This compound gear takes the drive from a servo motor's pinion and passes it on to a wheel above the motor. Heights are in mm from its own underside.

- Runs free on a fixed, hardened 1.5 mm pin.
- Driven by a brass pinion: 10 teeth, module 0.3, shift +0.4, on centres of 8.55, present from -0.7 to 1.5.
- Drives a wheel on that same axis: 49 teeth, module 0.285, shift -0.4, face from 1.5 to 2.8.
- Thrust faces: a boss 3.2 across at -0.1, and the next gear at 3.3.
- Pressure angle 20°.
- About 4,700 rpm; 10 mN·m at stall.
- Grease, with damp air possible. It should run quietly and cost little, at 50,000 a year.

At 10 mN·m the small teeth carry only 10/1.57 = 6.4 N, so plain PA6 is enough, and it runs quietly against brass.

The centres fix 47 teeth on the wheel and 11 on the pinion. Both are moulded in one piece, with teeth and bore in the same half of the tool so that they run true to each other. The wheel's face is 1.0 mm, and the pinion rises above it to 3.2, which leaves 0.1 mm of end play below the next gear.

Nylon swells in damp. The wheel's teeth are therefore thinned by 0.2 of a module, 0.06 mm. Play here counts little at the output, since later stages divide it.

The bore is 1.55, 0.05 free on the pin, with a lead-in at both ends. Three gates sit in wells 0.3 deep in the underside, so their stubs cannot rub.

CAD program (FreeCAD, mm):

```python
"""First gear."""

import math
import FreeCAD as App
import Part
from FreeCAD import Vector

DECK_TOP_Z = 21.6
STAGE_1 = (0.3, 10, 47, 1.0, 0.2)
STAGE_2 = (0.285, 11, 49, 1.3, 0.18)
PRESSURE_ANGLE = 20
SHIFT = 0.4  # pinions plus, wheels minus
PINION_THINNING = 0.04  # of a module
PINION_ADDENDUM = 0.95  # leaves a third of a module at the tips
WHEEL_ADDENDUM = 0.8  # keeps the tips out of the pinions' roots; the contact ratio is 1.24 or more
ROOT_ROUND = 0.25  # of a module: the round root ends this far above the root circle, or at the base circle where that is higher, as on the pinion
CASE_GAP = 0.3  # between a wheel and the case
WHEEL_GAP = 0.5  # between wheels that pass over each other: end play takes 0.3 of it at most, and tilt 0.12
END_PLAY = 0.1  # at each end of each gear
GATE_WELL = (1.2, 0.3)  # diameter and depth: it sinks the stub of a pin gate
FIRST_GATE_R = 3
LONG_PIN = (1.5, 13)
BORE_PLAY = 0.05  # of each gear on its pin
FIRST_Z = DECK_TOP_Z + CASE_GAP
SECOND_Z = FIRST_Z + STAGE_1[3] + WHEEL_GAP
OUTPUT_Z = SECOND_Z + STAGE_2[3] + WHEEL_GAP
THIRD_Z = OUTPUT_Z


def pinion_tip(stage):
    return stage[0] * (stage[1] / 2 + SHIFT + PINION_ADDENDUM)


def wheel_tip(stage):
    return stage[0] * (stage[2] / 2 - SHIFT + WHEEL_ADDENDUM)


def toothed(z, module, teeth, shift, tip, thinning, phase=0.0):
    """An involute gear's outline at height z, with round roots; a tooth points to +x, turned on by phase pitches."""
    alpha, pitch = math.radians(PRESSURE_ANGLE), module * teeth / 2
    base = pitch * math.cos(alpha)
    root = pitch + module * (shift - 1.25)
    start = max(base, root + ROOT_ROUND * module)
    involute = lambda a: math.tan(a) - a
    half = lambda r: (math.pi / 2 + 2 * shift * math.tan(alpha) - thinning) / teeth + involute(alpha) - involute(math.acos(base / max(r, base)))
    at = lambda r, a: Vector(r * math.cos(a), r * math.sin(a), z)
    step, middle = 2 * math.pi / teeth, (start + tip) / 2
    edges = []
    for k in range(teeth):
        mid = (k + phase) * step
        for points in (
            (at(start, mid - half(start)), at(middle, mid - half(middle)), at(tip, mid - half(tip))),
            (at(tip, mid - half(tip)), at(tip, mid), at(tip, mid + half(tip))),
            (at(tip, mid + half(tip)), at(middle, mid + half(middle)), at(start, mid + half(start))),
            (at(start, mid + half(start)), at(root, mid + step / 2), at(start, mid + step - half(start))),
        ):
            edges.append(Part.Arc(*points).toShape())
    return Part.Face(Part.Wire(edges))


def pinion(z, stage, mesh=0):
    """A tooth points to the mesh, which lies at that angle from +x."""
    return toothed(z, stage[0], stage[1], SHIFT, pinion_tip(stage), PINION_THINNING, phase=stage[1] * mesh / 360 % 1)


def wheel(z, stage, mesh=180):
    """A gap points to the mesh."""
    return toothed(z, stage[0], stage[2], -SHIFT, wheel_tip(stage), stage[4], phase=(stage[2] * mesh / 360 + 0.5) % 1)


def revolved(*points):
    """A half section (radius, height) turned about z."""
    corners = [Vector(r, 0, z) for r, z in points]
    half = Part.Face(Part.makePolygon(corners + corners[:1]))
    return half.revolve(Vector(0, 0, 0), Vector(0, 0, 1), 360)


def gear_bore(d, z0, z1):
    """A gear's bore, with a lead-in at each end."""
    r, c = d / 2, 0.1
    return revolved((0, z0), (r + c, z0), (r, z0 + c), (r, z1 - c), (r + c, z1), (0, z1))


top, (well_d, well_depth) = THIRD_Z - END_PLAY - FIRST_Z, GATE_WELL
gear = wheel(0, STAGE_1).extrude(Vector(0, 0, STAGE_1[3]))
gear = gear.fuse(pinion(STAGE_1[3], STAGE_2, mesh=180).extrude(Vector(0, 0, top - STAGE_1[3]))).removeSplitter()
gear = gear.cut(gear_bore(LONG_PIN[0] + BORE_PLAY, 0, top))
for k in range(3):
    a = math.radians(120 * k)
    centre = Vector(FIRST_GATE_R * math.cos(a), FIRST_GATE_R * math.sin(a), 0)
    gear = gear.cut(Part.makeCone(well_d / 2, well_d / 2 - 0.1, well_depth, centre))

result = gear
Part.show(result)
```
